Along the left cheek of a welding robot's forearm, seen from behind, runs a toothed belt, and this cover keeps spatter and dust off it; pulleys and their screws stand up to 13 mm out of the cheek's face. From the wrist's bend axis (forward, up, mm), the cheek is a band 96 wide with ends of radius 48 about (0, 0) and (−413, −42), joined through a knee whose lower and upper edges are arcs of radius 200 about (−322, 110) and (−322, 206). M4 threads lie at (−455.5, −42), (−356, 0.5), (−250, 8.5), (−154, 21.5), (−54, 35), (43.5, 6), (−39, −48), (−142, −62), (−238, −75) and (−345, −84.5). It comes off for belt service, and 1,000 are needed a year.

Spatter rules out a thin plastic shell, and the cover is a long shallow tray, so I cast it in A356 in a permanent mould. The 1,000 a year use the mould well, and it gives a thin wall of 4 mm, even but for the places beside the screws.

The tray stands 18 mm off the cheek, which leaves 14 mm inside, 1 mm over the highest moving part. Its sides have 3° of draft and the outer edge is rounded by 7 mm, so it leaves the mould and slides past fixtures.

Each screw sits in a scallop that opens to the cover's edge, on a seat 4 mm above the joint. An M4 × 10 therefore reaches 6 mm into the cheek, and its head lies below the outer face. The scallops keep their radius of 8.5 mm out to the edge, which leaves 3.7 mm of wall to the hollow inside at the worst screw, (−54, 35). Flared to a radius of 14 mm at the outer end, they would leave only 1.5 mm there; the mould may not fill that, and spatter would get in by the gap. The casting is 1 mm deeper than needed at the rim; that is faced off to make the joint flat, and the holes are then drilled.

The model, in CadQuery:

```python
"""Twist belt cover. x is forward and z up, with the bend axis at x = 975, z = 0; the joint lies at y = 74, and the cover stands out from it toward +y, the left."""

import math
import cadquery as cq

BEND_X = 975  # elbow to bend axis, along the roll axis
CLEAR = {3: 3.4, 4: 4.5, 5: 5.5, 6: 6.6, 8: 9, 10: 11, 12: 13.5}


def grown(outline, by):
    return [(u, v, radius + by) for u, v, radius in outline]


def tangents(outline):
    """The straight runs of an outline, from each circle to the next; a negative radius is a hollow corner."""
    runs = []
    for (u0, v0, r0), (u1, v1, r1) in zip(outline, outline[1:] + outline[:1]):
        out = math.atan2(v1 - v0, u1 - u0) - math.acos((r0 - r1) / math.hypot(u1 - u0, v1 - v0))
        runs.append(((u0 + r0 * math.cos(out), v0 + r0 * math.sin(out)), (u1 + r1 * math.cos(out), v1 + r1 * math.sin(out))))
    return runs


def wire(workplane, outline):
    """An outline drawn on a workplane, from the circles (u, v, radius) that it runs round, anticlockwise."""
    runs = tangents(outline)
    drawn = workplane.moveTo(*runs[0][0])
    for (_, end), (following, _) in zip(runs, runs[1:] + runs[:1]):
        drawn = drawn.lineTo(*end).tangentArcPoint(following, relative=False)
    return drawn.close()


def pad(start, end, outline, draft):
    """An outline drawn along y with draft away from its first level."""
    far = grown(outline, -abs(end - start) * math.tan(math.radians(draft)))
    near = wire(cq.Workplane("XZ", origin=(0, start, 0)), outline)
    return wire(near.workplane(offset=start - end), far).loft(ruled=True)


BEND = (BEND_X, 0)
CHEEK_R = 48
SEAM_Y = 74
COVER_Y = 92
CHEEK_BACK, CHEEK_KNEE = (562, -42), 668
CHEEK = [(*CHEEK_BACK, CHEEK_R), (CHEEK_KNEE - 15, CHEEK_BACK[1] + 200 - CHEEK_R, 200), (*BEND, CHEEK_R), (CHEEK_KNEE - 15, CHEEK_BACK[1] + 200 + CHEEK_R, -200)]
COVER_SCREWS = [(519.5, -42), (619, 0.5), (725, 8.5), (821, 21.5), (921, 35), (1018.5, 6), (936, -48), (833, -62), (737, -75), (630, -84.5)]
COVER_WALL, COVER_SEAT = 4, SEAM_Y + 4


def outward(spot):
    """A point further out from the cover's middle line than this one."""
    u = min(max(spot[0], CHEEK_BACK[0]), BEND_X)
    v = CHEEK_BACK[1] * min(1, (BEND_X - u) / (BEND_X - CHEEK_KNEE))
    return (spot[0] + 0.3 * (spot[0] - u), spot[1] + 0.3 * (spot[1] - v))


rim = SEAM_Y - 1
cover = pad(rim, COVER_Y, CHEEK, draft=3).faces(">Y").edges().fillet(7)

room = pad(rim, COVER_Y - COVER_WALL, grown(CHEEK, -COVER_WALL), draft=3).faces(">Y").edges().fillet(3)
bosses = (
    cq.Workplane("XZ", origin=(0, COVER_Y, 0))
    .pushPoints(COVER_SCREWS)
    .circle(12)
    .extrude(COVER_Y - rim + 1, taper=9)
)
cover = cover.cut(room.cut(bosses))

for spot in COVER_SCREWS:
    cover = cover.cut(pad(COVER_Y + 1, COVER_SEAT, [(*spot, 8.5), (*outward(spot), 8.5)], draft=12))  # a flare would thin the wall to the room

# joint face
cover = cover.cut(cq.Workplane("XZ", origin=(770, SEAM_Y, -20)).rect(530, 160).extrude(5))

# screws
screws = cq.Workplane("XZ", origin=(0, SEAM_Y, 0)).pushPoints(COVER_SCREWS).circle(CLEAR[4] / 2).extrude(-5)

result = cover.cut(screws)
```
